- Removable front cover of a sensor mast; it hides and shields the sensor's cable. 120 a year.
- Datum: the plane through the axes of the mast's two 20 mm tubes, forward positive; heights from the top edge of the housing below.
- The tubes' axes stand 83 mm either side of the middle at height 16, where they meet a 20 mm cross tube whose axis lies in the same plane, and 66 mm at 497 mm.
- Four posts tapped M5, with faces at +30.5 mm: 50 mm either side at height 84, 42 mm either side at height 374.
- Inner ribs reach +29 mm.
- A tray closes the mast at height 497.
- The housing's front face is at +24 mm at its top edge and slopes forward below it. Over the middle 136 mm this edge is cut down by 8 mm, for the ribs and the cable.
- Rain and spray run down the front. No load but hands. Keep weight off the mast.

The cover carries nothing, so weight and corrosion decide: 1.5 mm aluminium 5052, laser-cut, brushed and folded into a shallow channel. It rests on the four posts and is held by M5 screws through 5.5 mm holes.

The channel tapers with the mast, from about 161 mm wide near its foot to 127 mm at the top. Its sides are 21.5 mm deep and stop about 1 mm short of the mast's tubes and 0.5 mm short of the cross tube, so the posts set its position and the paint doesn't rub. At the top it leaves 0.5 mm under the tray.

Water running down the front must not enter where the mast meets the housing. The front face therefore continues 13 mm below the housing's top edge and hangs in front of it like a shingle. Where the edge is cut down, the lap is only 5 mm: water running down still drips off below the opening, but spray thrown up from below can get in. The sides begin 1 mm above that edge, so they don't foul the housing. The tongue is narrower than the face above it, 150 mm at its end.

CAD program (FreeCAD, mm):

```python
"""Mast cover."""

import math
import FreeCAD as App
import Part
from FreeCAD import Vector

Y = Vector(0, 1, 0)
SIDES = (1, -1)  # right, left
CLEARANCE = {3: 3.4, 4: 4.5, 5: 5.5, 6: 6.6, 8: 9, 10: 11, 12: 13.5}
SKIN, SKIN_R = 1.5, 1.5
TUBE_D = 20
PLATE = 2
BULKHEAD_Y = 1170
BULKHEAD_TOP_Z = 762
COVER_DEPTH = 29.5
MAST_FOOT_X = 83
MAST_TOP_X = 65
MAST_TOP_Z = 1281
MAST_COVER_Z, HEAD_Z, MAST_POSTS = 733, 1243, [(s * x, z) for x, z in ((50, 830), (42, 1120)) for s in SIDES]
CONSOLE_TOP_Z = 746


def flipped(corners):
    return [Vector(-p.x, p.y, p.z) for p in corners]


MAST_H = MAST_TOP_Z - BULKHEAD_TOP_Z


def mast_x(z):
    return MAST_FOOT_X + (MAST_TOP_X - MAST_FOOT_X) * (z - BULKHEAD_TOP_Z) / MAST_H


MAST_COVER_Y = BULKHEAD_Y - PLATE / 2 - COVER_DEPTH - SKIN


def make_mast_cover():
    """A tapered channel on the mast's front.

    Its origin lies on the outside of the front face, in the middle of its lower end: 32 mm ahead of the tubes' axes and 13 mm below the housing's top edge.
    y points to the rear, and z up.
    """
    depth, h = BULKHEAD_Y - TUBE_D / 2 - 0.5 - MAST_COVER_Y, HEAD_Z - 0.5 - MAST_COVER_Z
    edge = lambda y, z: Vector(mast_x(MAST_COVER_Z + z) - 3, y, z)
    step = CONSOLE_TOP_Z + 1 - MAST_COVER_Z
    low, high = edge(0, step), edge(0, h)
    along = high - low
    inward = along.cross(Y).normalize()  # square to the side, towards the middle
    outer_r = SKIN_R + SKIN

    # front, up to the bends
    right = [Vector(edge(0, 0).x - 6, 0, 0), low + inward * outer_r, high + inward * outer_r]
    corners = [*right, *flipped(right[::-1])]
    front = Part.Face(Part.makePolygon([*corners, corners[0]])).extrude(Y * SKIN)

    # right side with its bend: a section square to the tapered edge
    at = lambda u, y: low + inward * u + Y * y
    mid = lambda r: at(outer_r - r * math.sqrt(0.5), outer_r - r * math.sqrt(0.5))
    section = Part.Wire([
        Part.Arc(at(outer_r, 0), mid(outer_r), at(0, outer_r)).toShape(),
        Part.makeLine(at(0, outer_r), at(0, depth)),
        Part.makeLine(at(0, depth), at(SKIN, depth)),
        Part.makeLine(at(SKIN, depth), at(SKIN, outer_r)),
        Part.Arc(at(SKIN, outer_r), mid(SKIN_R), at(outer_r, SKIN)).toShape(),
        Part.makeLine(at(outer_r, SKIN), at(outer_r, 0)),
    ])
    side = Part.Face(section).extrude(along)

    cover = front.multiFuse([side, side.mirror(Vector(0, 0, 0), Vector(1, 0, 0))]).removeSplitter()
    holes = [Part.makeCylinder(CLEARANCE[5] / 2, SKIN, Vector(x, 0, z - MAST_COVER_Z), Y) for x, z in MAST_POSTS]
    return cover.cut(holes)


result = make_mast_cover()
Part.show(result)
```
